Stacked 8 mm high, these sheets form the wound core of a three-phase motor whose rotor turns outside it: 20 magnets with their inner faces at radius 26.9 mm. The core is bonded on a 17 mm seat with one flat 7 mm from the axis. Taking that flat as 300°, end insulators locate by 2.1 mm pegs at radius 10.8 mm, at 80°, 160° and 300°. The motor gives 0.85 N m stalled and runs at up to 210 rpm; it must cog little and weigh little. Its wire is 0.44 mm over the enamel, wound in place by a flyer. We need 1.6 million sheets a year.

Twenty poles at 210 rpm magnetise the steel at only 35 Hz, so 0.5 mm M400-50A is thin enough, and 16 sheets make the stack. It is stamped in a progressive die.

Eighteen teeth against 20 poles give 180 weak cogging steps a turn. The outside is 53 mm, which leaves a 0.4 mm air gap. Teeth are 3.2 mm wide with 6.6 mm shoes; the openings of at least 2.3 mm between shoes let the wire in.

The bore is 17.06 mm with its flat at 7.03 mm, a 0.03 mm bond line all round. Three 2.2 mm holes take the pegs. Under the other 15 teeth, 3.2 mm holes save weight. They leave 1.8 mm of yoke outside them, more than the 1.6 mm that half a tooth's flux needs.

The part in CadQuery (millimetres):

```python
"""Stator lamination."""

import math
import cadquery as cq

GLUE = 0.03  # bond line
SOCKET_ANGLE = -60  # the way the flat faces, the same as 300°
SEAT_D, KEY_FLAT = 17, 7  # the stator's seat
SLOTS = 18
STATOR_D, YOKE_D = 53, 30
TOOTH_W, SHOE_W, SHOE_R = 3.2, 6.6, 25.4
SHEET = 0.5
TOOTH_PITCH = 360 / SLOTS
PEG_R = 10.8
PEG_HOLE = 2.2
PEG_TEETH = (4, 8, 15)  # unevenly spaced, so an insulator goes on one way only
YOKE_HOLE_R, YOKE_HOLE = 11.6, 3.2  # under the other teeth; they save weight
STATOR_BORE, STATOR_FLAT = SEAT_D + 2 * GLUE, KEY_FLAT + GLUE


def polar(radius, angle):
    return radius * math.cos(math.radians(angle)), radius * math.sin(math.radians(angle))


def flatted_circle(diameter, flat):
    """A circle with one flat, which faces the way of SOCKET_ANGLE."""
    half_chord = math.sqrt((diameter / 2) ** 2 - flat**2)
    return (
        cq.Workplane("XY")
        .moveTo(flat, half_chord)
        .threePointArc((-diameter / 2, 0), (flat, -half_chord))
        .close()
        .extrude(SHEET)
        .rotate((0, 0, 0), (0, 0, 1), SOCKET_ANGLE)
    )


def stator_star():
    """Yoke, teeth and pole shoes."""
    teeth = (
        cq.Workplane("XY")
        .polarArray((PEG_R + SHOE_R) / 2, 0, 360, SLOTS)
        .rect(SHOE_R - PEG_R, TOOTH_W)
        .extrude(SHEET)
    )
    # the shoes start too long and are trimmed to the stator's diameter
    shoes = (
        cq.Workplane("XY")
        .polarArray(STATOR_D / 2, 0, 360, SLOTS)
        .rect(STATOR_D - 2 * SHOE_R, SHOE_W)
        .extrude(SHEET)
    )
    return (
        cq.Workplane("XY")
        .circle(YOKE_D / 2)
        .extrude(SHEET)
        .union(teeth)
        .union(shoes)
        .intersect(cq.Workplane("XY").circle(STATOR_D / 2).extrude(SHEET))
        .edges("|Z")
        .filter(lambda corner: math.hypot(corner.Center().x, corner.Center().y) < STATOR_D / 2 - 0.1)
        .fillet(SHEET / 2)
    )


def on_teeth(radius, teeth):
    return [polar(radius, tooth * TOOTH_PITCH) for tooth in teeth]


result = (
    stator_star()
    .cut(flatted_circle(STATOR_BORE, STATOR_FLAT))
    .faces(">Z")
    .workplane(origin=(0, 0, SHEET))
    .pushPoints(on_teeth(PEG_R, PEG_TEETH))
    .hole(PEG_HOLE)
    .pushPoints(on_teeth(YOKE_HOLE_R, [tooth for tooth in range(SLOTS) if tooth not in PEG_TEETH]))
    .hole(YOKE_HOLE)
)
```
